This lid closes the filler of a drinking-water tank that staff refill and wipe out every day. It drops into a fixed collar: from the collar's seat, a recess 98.6 mm across and 3 mm deep lies above, and a 90 mm bore, with a lead-in over its first 2.5 mm, runs 21 mm down. An 85 x 2.5 mm O-ring holds it, it is pulled off with the fingertips of one hand, and the tank must breathe through a 20 x 5 mm felt filter, 20.6 mm across before it is pressed in, while water is drawn. It touches drinking water and gets wet from above; ten a year.

Polypropylene is safe with drinking water and turns well, and ten lids a year don't pay for a mould.

The lid's edge is 98 mm across and 3 mm thick, so it lies flush in the recess. Below it an 89.4 mm plug reaches 11 mm down. The O-ring's groove has an 85.8 mm floor; in the 90 mm bore this squeezes the cord from 2.5 to 2.1 mm, or 16 %, enough to hold the lid without a thread to clean. Inside, the plug is hollowed to a 5 mm wall.

The knob is 38 mm across on a 28 mm neck. That leaves 5 mm of overhang and 12 mm of height for fingertips.

The knob also breathes. The filter presses into a recess from below, a 10 mm bore rises behind it, and a 4 mm hole crosses the neck. Its mouths face sideways under the overhang, where spilt water doesn't run in.

The model, in CadQuery:

```python
"""Filler cap."""

import cadquery as cq

FILLER_BORE = 90
COLLAR_T = 3
FILLER_D, FILLER_L, FILLER_T, FILLER_PLAY, FILLER_WALL = 98, 11, COLLAR_T, 0.6, 5  # a lift-off lid, flush with the collar
FILLER_GROOVE = (85.8, -7.6, -4.4)
KNOB_D, KNOB_NECK, KNOB_H, KNOB_HEAD, FILTER, AIR_BORE, AIR_HOLE = 38, 28, 18, 6, (20, 5), 10, 4  # the tank breathes through a filter in its knob


def turned(profile):
    """A turned piece, from the corners of its half section as (diameter, z)."""
    return (
        cq.Workplane("XZ")
        .polyline([(d / 2, z) for d, z in profile])
        .close()
        .revolve(360, (0, 0), (0, 1))
    )


def groove(d, z0, z1):
    """Cutter for a groove round the part (floor diameter, from z, to z)."""
    return turned([(d, z0), (d + 30, z0), (d + 30, z1), (d, z1)])


PLUG_D, KNOB_TOP, AIR_Z = FILLER_BORE - FILLER_PLAY, FILLER_T + KNOB_H, FILLER_T + 8
FILLER_PLUG = [(PLUG_D - 2, -FILLER_L), (PLUG_D, 1.5 - FILLER_L), (PLUG_D, 0), (FILLER_D, 0)]
FILLER_KNOB = [(KNOB_D - 3, KNOB_TOP), (KNOB_D, KNOB_TOP - 1.5), (KNOB_D, FILLER_T), (FILLER_D - 2, FILLER_T), (FILLER_D, FILLER_T - 1)]
KNOB_GROOVE = (KNOB_NECK, FILLER_T, KNOB_TOP - KNOB_HEAD)
FILLER_HOLLOW = [(PLUG_D - 2 * FILLER_WALL, -FILLER_L), (PLUG_D - 2 * FILLER_WALL, 0), (FILTER[0], 0), (FILTER[0], FILTER[1]), (AIR_BORE, FILTER[1])]

air_hole = (
    cq.Workplane("YZ")
    .center(0, AIR_Z)
    .circle(AIR_HOLE / 2)
    .extrude(KNOB_NECK, both=True)
)

cap = (
    turned([*FILLER_PLUG, *FILLER_KNOB[::-1], (0, KNOB_TOP), (0, AIR_Z + AIR_HOLE), (AIR_BORE, AIR_Z + AIR_HOLE), *FILLER_HOLLOW[::-1]])
    .cut(groove(*FILLER_GROOVE))
    .cut(groove(*KNOB_GROOVE))
    .cut(air_hole)
)

result = cap
```
